A toy robot's arm plugs into its shoulder and must stay there until a slider releases it. Design the piece that locks the plug. Heights are above the shoulder axis, distances outward from the robot's middle.

1. The plug is 5 mm across, with a groove of 2.6 mm diameter from 28.6 to 30.6 mm. Its nose tapers by 1.2 mm over 2.5 mm. A spring pushes it out with 3.5 N.
2. It sits in a 9 mm hub, open above 0.5 mm from 28.2 to 30.4 mm, which swings 17 degrees each way.
3. Torso ribs stand at 28.45 and 30.15 mm, 4.8 mm and more to either side of the axis.
4. The slider has a finger 4 mm wide at heights 4.7 to 5.7, which rises 4 mm to release. A springy leaf above it, at 6.8 mm, presses down.
5. Pushing the plug in must lock it without moving the slider.

200,000 a year; a child will tug at the arm.

A flat plate does it: 1.4 mm thick, 12 mm wide, fine-blanked from hard steel strip. It straddles the hub with two legs that run between the torso's ribs. A tug on the arm goes from the groove into the plate and straight into those ribs, so neither hub nor slider carries it.

Moulded in acetal, the plate would be too weak for that tug. Take 90 N, the pull in EN 71-1's tension test: each rib takes 45 N, about 3.8 mm from where the plug presses, which bends the plate with 171 N mm. Above and below the window only 3 mm of its height are left, 1.4 mm thick, with a section modulus of 0.98 mm³. That gives 174 MPa, and acetal yields at about 65. So the strip is ordered with a yield of 500 MPa or more, of which the tug takes about a third. The plate is tumbled after blanking, so that no burr cuts into the plug, and its corners may be rounded by up to 0.2 mm for the die's sake. The torso's outer ribs are too weak by themselves. They are ABS, 9.5 mm high and 1.3 mm thick where they leave the shoulder's wall, and the plate presses on them about 4.2 mm from there. 45 N bends each with 189 N mm, which gives at least 70 MPa, and ABS yields at about 40. So the torso's designer is asked for a web behind each outer rib, 1.2 mm thick and 2 mm above the axis, level with where the plug presses, that runs outward to the shoulder's end wall. It is pressed and not bent: 45 N on 1.2 × 1.9 mm, where it is narrowest, is 20 MPa. Without these webs the ribs give way, however strong the plate is. They lie beyond the ribs, so the plate clears them as it slides.

The lower edge sits 1.4 mm above the axis, 0.1 clear of the groove's floor. Toward the sides it rises by 1 mm, which lets the hub swing beneath it.

A window of 4.3 × 2.35 mm takes the slider's finger. The finger lies just under the window's top and lifts the plate at once. Below it there are 1.3 mm free, more than the 1.1 mm that the plug's nose needs to raise the plate. So the plate can rise alone against the leaf while the slider stays down.

The outer lower edge is bevelled at the same slope as the nose, about 26 degrees, so that they meet on faces and not on an edge. Blanking alone leaves a square edge, so the bevel is coined in the same tool before the outline is cut.

CAD program (build123d, mm):

```python
"""Arm latch, of hard steel strip. A plate that straddles the hub and drops into the peg's groove; the torso's ribs take the pull on the arm."""

import math
from build123d import *

X = 0
Y = 1
ADD = Mode.ADD
CUT = Mode.SUBTRACT
DRAFT = 1
PLAY = 0.2
SHOULDER = (5, 85)
SLIDER_WIDTH = 4
FORK_LIFTER = (89.7, 90.7)
FORK_LEAF = (91.8, 92.6)
HUB_D = 9
PEG_D = 5
PEG_NECK = 2.6
PEG_NOSE = 2.5
LATCH = (28.6, 30)
LATCH_HALF = 6


def point(axis, h, u, v):
    return Vector(*[(h, u, v), (u, h, v), (u, v, h)][axis])


def rect(u0, u1, v0, v1, corner=0):
    """A rectangle, with its corners cut off by corner."""
    (u0, u1), (v0, v1), c = sorted((u0, u1)), sorted((v0, v1)), corner
    if not c:
        return [(u0, v0), (u1, v0), (u1, v1), (u0, v1)]
    return [(u0 + c, v0), (u1 - c, v0), (u1, v0 + c), (u1, v1 - c), (u1 - c, v1), (u0 + c, v1), (u0, v1 - c), (u0, v0 + c)]


def both(half):
    """The whole outline from its left half."""
    return [*half, *((-u, v) for u, v in reversed(half))]


def inset(outline, by):
    """The outline with every side moved inward."""
    corners = [complex(*p[:2]) for p in outline]
    sides = list(zip(corners, corners[1:] + corners[:1]))
    inward = 1j if sum((a.conjugate() * b).imag for a, b in sides) > 0 else -1j
    normals = [inward * (b - a) / abs(b - a) for a, b in sides]
    moved = [p + by * (m + n) / (1 + (m.conjugate() * n).real) for p, m, n in zip(corners, normals[-1:] + normals, normals)]
    return [(p.real, p.imag) for p in moved]


def faceted(axis, sections):
    """A loft with flat facets through sections (place along the axis, outline), whose sides are parallel."""
    rings = [[point(axis, h, *p[:2]) for p in outline] for h, outline in sections]
    walls = [(a[k - 1], a[k], b[k], b[k - 1]) for a, b in zip(rings, rings[1:]) for k in range(len(a))]
    return Solid(Shell([Face(Wire.make_polygon(corners)) for corners in (rings[0], rings[-1], *walls)])).fix()


def lofted(axis, sections, mode=ADD):
    add(faceted(axis, sections), mode=mode)


def pad(axis, outline, start, end, bevel=0, draft=DRAFT, wall=0, mode=ADD):
    """The outline at start, extruded to end with draft and a bevel. A third number rounds a corner.
    With wall: the room inside that pad, open at start."""
    way, slope = math.copysign(1, end - start), math.tan(math.radians(draft))
    first, end, bevel = start - way * bool(wall), end - way * wall, max(round(bevel - 0.6 * wall, 1), 0)
    section = lambda h, more=0: (h, inset(outline, wall + slope * way * (h - start) + more))
    rounds = [(k, p[2] - wall) for k, p in enumerate(outline) if len(p) > 2 and p[2] > wall + bevel]
    if bevel and not rounds:
        steps = [first] * (abs(end - first) > bevel + 0.01) + [end - way * bevel]
        return lofted(axis, [*map(section, steps), section(end, bevel)], mode)
    solid, (middle, corners) = faceted(axis, [section(first), section(end)]), section((first + end) / 2)
    for k, radius in rounds:
        solid = solid.fillet(radius, [min(solid.edges(), key=lambda e: (e.center() - point(axis, middle, *corners[k])).length)])
    if bevel:
        solid = solid.chamfer(bevel, None, max(solid.faces(), key=lambda f: way * tuple(f.center())[axis]).edges())
    add(solid, mode=mode)


tip, leg, ramp = PEG_NECK / 2 + PLAY / 2, HUB_D / 2 + 0.3, 0.9
lifter, leaf = FORK_LIFTER[1] - SHOULDER[1], FORK_LEAF[0] - SHOULDER[1]
with BuildPart() as latch:
    pad(X, both([(1.8, tip), (leg, tip + 1), (leg, 0.1), (LATCH_HALF, 0.1), (LATCH_HALF, leaf - 0.05)]), *LATCH, draft=0)
    pad(X, rect(-SLIDER_WIDTH / 2 - 0.15, SLIDER_WIDTH / 2 + 0.15, tip + 2, lifter + 0.05), *LATCH, draft=0, mode=CUT)  # lets it rise over the slider's finger
    pad(Y, [(LATCH[1] - ramp, tip), (LATCH[1], tip), (LATCH[1], tip + ramp * (PEG_D - PEG_NECK) / 2 / PEG_NOSE)], -3.5, 3.5, draft=0, mode=CUT)

result = latch.part
```
